A drone's flight controller measures its motion, so it must not feel the rotors. It sits on a small tray on four soft mounts; the tray is yours.

Take the tray's centre as datum. The mounts are 8 mm across, with M3 threads, at x ±25.5 and y ±24; the tray lies on top of them. The controller, 40 x 55 mm and 45 g, lies on the tray. It has M2.5 threads in its underside at x ±15, y ±20, and its sockets open sideways. Neighbouring units leave 70 x 66 mm. The rotors shake the frame at 83 to 129 Hz. The place is dry, -20 to 45 °C. 100 a year.

The tray only has to be flat and stiff for a 45 g load, with eight holes in the right places. That is a routed plate: phenolic laminate, 2 thick.

The outline follows the mounts. With 4.5 round each mount's centre it measures 60 x 57, and the corners are radii of 4.5 about the same centres. This covers the whole face of every 8 mm mount and stays inside the free space.

The mounts stand outside the controller's 40 mm width, so their screws can be reached from above with the controller in place. Their holes are 3.3. The controller's four are 2.8, and its screws come up from below, which leaves its sides free for plugs.

The middle has an opening of 20 x 28 with corners of 5.

The part in CadQuery (millimetres):

```python
"""Controller tray."""

import cadquery as cq

PLATE_T = 2
FC_SCREW = (15, 20)
BOBBIN_AT = (25.5, 24)
CLEAR = {2: 2.3, 2.2: 2.5, 2.5: 2.8, 2.9: 3.2, 3: 3.3}  # holes for screws


def plate(length, width, radius):
    """A plate with rounded corners, standing on z = 0."""
    return (
        cq.Workplane("XY")
        .rect(length, width)
        .extrude(PLATE_T)
        .edges("|Z")
        .fillet(radius)
    )


def holes(d, x, y):
    """Upright holes at the corners of a rectangle."""
    return (
        cq.Workplane("XY")
        .rarray(2 * x, 2 * y, 2, 2)
        .circle(d / 2)
        .extrude(PLATE_T)
    )


result = (
    plate(2 * BOBBIN_AT[0] + 9, 2 * BOBBIN_AT[1] + 9, 4.5)
    .cut(plate(20, 28, 5))
    .cut(holes(CLEAR[3], *BOBBIN_AT))
    .cut(holes(CLEAR[2.5], *FC_SCREW))
)
```
